A welding torch has to sit on a robot's tool adapter so that a changed torch comes back to the same point.

Origin: the torch axis at the insulator's front face; x forward, y sideways, z up, in mm. The insulator is 112 across; don't rub on it.

- The adapter has a tongue with a flat underside at z = −36, from x = 0 to 40. In it are two 5 mm dowels at x = 7 and 33, y = 0, and four M5 threads at the same x, y = ±9.
- The torch's grip is 30 across from x = 102 to 158. It has a 5 mm hole in its underside at x = 133. Behind the grip is a 32 mm cable nut that needs a spanner.
- A cap, 48 wide, covers the grip's upper half from x = 112 to 154. Its M4 screws are at x = 118 and 148, y = ±19.5.

In a crash the nozzle, at x = 423, takes 120 N. 400 a year.

The holder is a flat bar under the torch with a raised half-saddle at its front. The bar's top lies on the tongue at z = −36, well below the cable nut, so a spanner fits between.

The bar is 48 wide and 22 thick. The crash bends it most at the front screws: 120 × (423 − 33) = 46,800 N mm. With both counterbores and the dowel hole taken off the width, 25 × 22² / 6 = 2,020 mm³ remains, so the stress is about 23 MPa. That is little for 6061-T6.

Dowel holes fix the bar on the tongue. A third 5 mm dowel in the saddle enters the torch and fixes its roll and its place along the axis. The saddle's top is at −0.5 mm, so the cap closes on the grip before it meets the holder.

The bar starts 0.5 mm off the insulator. I mill the side outline from a block, then the seat from the end, then the holes.

CAD program (build123d, mm):

```python
"""Torch holder.

x counts from the robot's wrist axis, so the insulator's front face is at x = 208; y and z count from the torch axis.
The points of TONGUE_DOWELS and TONGUE_HOLES are listed as (y, z, x).
"""

import math
from collections import namedtuple
from build123d import *

WRIST = 205
X, Y, Z = Vector(1, 0, 0), Vector(0, 1, 0), Vector(0, 0, 1)
PITCH = {3: 0.5, 4: 0.7, 5: 0.8, 6: 1, 8: 1.25, 10: 1.5, 12: 1.75, 14: 2, 16: 2}
CLEAR = {3: 3.4, 4: 4.5, 5: 5.5, 6: 6.6, 8: 9, 10: 11, 12: 13.5, 14: 15.5, 16: 18}
POINT = 0.5 / math.tan(math.radians(70))  # length of a 140 degree drill point, per mm of diameter
CUP_T = 3
ADAPTER_FLAT = 36
TONGUE_L = 40
TONGUE_SPAN = (26, 18)
ADAPTER_X = WRIST + CUP_T
SADDLE_X = 320
HOLDER_END = 362
HOLDER_W = 48
HOLDER_T = 22
GRIP_D = 30
CLAMP_GAP = 1


def at(point, out, turn=0.0):
    """A place whose z points along out. Its x lies along X, or along Y if out is X."""
    return Plane(point, x_dir=Y if abs(Vector(out).X) > 0.9 else X, z_dir=out).location * Rot(0, 0, turn)


def outline(circles, inset=0.0):
    """A face whose edge runs anticlockwise round circles (u, v, r) like a belt; r below 0 is a hollow, 0 a corner."""
    circles = [(Vector(u, v), r - inset if r else 0) for u, v, r in circles]
    runs = []
    for (a, ra), (b, rb) in zip(circles, circles[1:] + circles[:1]):
        way = (b - a).normalized().rotate(Axis.Z, -math.degrees(math.asin((rb - ra) / (b - a).length)))
        right = Vector(way.Y, -way.X)
        runs.append((a + right * ra, b + right * rb, way, rb))
    edges = []
    for (start, end, way, r), after in zip(runs, runs[1:] + runs[:1]):
        edges.append(Edge.make_line(start, end))
        if r:
            edges.append(Edge.make_tangent_arc(end, way, after[0]))
    return Face(Wire(edges))


def polygon(corners):
    """A face through corners (u, v, radius), anticlockwise."""
    circles = []
    for before, (u, v, r), after in zip(corners[-1:] + corners[:-1], corners, corners[1:] + corners[:1]):
        a, b = (Vector(p[0] - u, p[1] - v).normalized() for p in (before, after))
        centre = Vector(u, v) + (a + b).normalized() * (r / math.sin(math.radians(a.get_angle(b) / 2)))
        circles.append((centre.X, centre.Y, math.copysign(r, b.cross(a).Z)))
    return outline(circles)


def disc(r, u=0.0, v=0.0):
    return Face(Wire.make_circle(r, Plane((u, v, 0))))


def prism(sketch, axis, start, end, taper=0.0):
    """A sketch drawn in (y, z), (x, z) or (x, y), from start to end along X, Y or Z; it narrows by taper."""
    face = {"X": Plane.YZ, "Y": Plane.XZ, "Z": Plane.XY}[axis].location * sketch
    way = {"X": X, "Y": Y, "Z": Z}[axis]
    face, run = face.translate(way * start), way * (end - start)
    if not taper:
        return Solid.extrude(face, run)
    return Solid.extrude_taper(face if face.normal_at().dot(run) > 0 else -face, run, taper)


def pad(sketch, axis, start, end, taper=0.0, mode=Mode.ADD):
    add(prism(sketch, axis, start, end, taper), mode=mode)


def cut(sketch, axis, start, end):
    pad(sketch, axis, start, end, mode=Mode.SUBTRACT)


def spun(profile, place=Location()):
    """A solid of revolution through points (diameter, z)."""
    return place * Solid.revolve(Face(Wire.make_polygon([(d / 2, 0, z) for d, z in profile])), 360, Axis.Z)


Holes = namedtuple("Holes", "points out d depth kind sink pitch", defaults=("drill", None, None))


def tapped(points, out, d, depth, sink=None, pitch=None):
    return Holes(points, out, d, depth, "tap", sink, pitch or PITCH[d])


def clear(points, out, screw, depth, sink=None):
    return Holes(points, out, CLEAR[screw], depth, "drill", sink)


def first_drill(holes):
    """Diameter and depth of the drill that comes before the tap or reamer."""
    if holes.kind == "tap":
        return round((holes.d - holes.pitch) * 20) / 20, holes.depth + 2 * holes.pitch
    return (round((holes.d - 0.2) * 20) / 20, holes.depth + 1) if holes.kind == "ream" else (holes.d, holes.depth)


def drill(*groups):
    for holes in groups:
        d, depth = first_drill(holes)
        wide, deep = holes.sink or (holes.d, 0)
        above = 4 if holes.sink else 0.5
        profile = [(0, above), (wide, above), *([(wide, -deep), (holes.d, -deep)] if holes.sink else []), (holes.d, -holes.depth),
                   *([(d, -holes.depth), (d, -depth)] if d < holes.d else []), (0, -depth - POINT * d)]
        add([spun(profile, at(p, holes.out)) for p in holes.points], mode=Mode.SUBTRACT)


TONGUE_X = ADAPTER_X + TONGUE_L / 2
TONGUE_DOWELS = Holes([Vector(0, -ADAPTER_FLAT, TONGUE_X + k * TONGUE_SPAN[0] / 2) for k in (-1, 1)], -Y, 5, 9, "ream")
TONGUE_HOLES = tapped([p + X * (k * TONGUE_SPAN[1] / 2) for p in TONGUE_DOWELS.points for k in (-1, 1)], -Y, 5, 10.5)
HOLDER_X, HOLDER_BOTTOM = ADAPTER_X + 0.5, -ADAPTER_FLAT - HOLDER_T
HOLDER_SIDE = [(HOLDER_X, HOLDER_BOTTOM, 0), (HOLDER_END, HOLDER_BOTTOM, 6), (HOLDER_END, -CLAMP_GAP / 2, 0), (SADDLE_X, -CLAMP_GAP / 2, 0),
               (SADDLE_X, -ADAPTER_FLAT, 9), (HOLDER_X, -ADAPTER_FLAT, 0)]
CLAMP_SCREWS = [(x, y) for x in (SADDLE_X + 6, HOLDER_END - 6) for y in (-19.5, 19.5)]
HOLDER_SCREWS = clear([Vector(p.Z, p.X, HOLDER_BOTTOM) for p in TONGUE_HOLES.points], -Z, 5, HOLDER_T + 1, (9, 6))
HOLDER_PINS = Holes([Vector(p.Z, p.X, HOLDER_BOTTOM) for p in TONGUE_DOWELS.points], -Z, 5.02, HOLDER_T + 1, "ream")
TORCH_KEY = Holes([Vector((SADDLE_X + HOLDER_END) / 2, 0, -GRIP_D / 2)], Z, 5, 15, "ream")  # a dowel here fixes the torch's roll
SADDLE_HOLES = tapped([Vector(x, y, -CLAMP_GAP / 2) for x, y in CLAMP_SCREWS], Z, 4, 15)

with BuildPart() as p:
    pad(polygon(HOLDER_SIDE), "Y", -HOLDER_W / 2, HOLDER_W / 2)
    cut(disc(GRIP_D / 2), "X", SADDLE_X, HOLDER_END)
    drill(HOLDER_SCREWS, HOLDER_PINS, SADDLE_HOLES, TORCH_KEY)

result = p.part
```
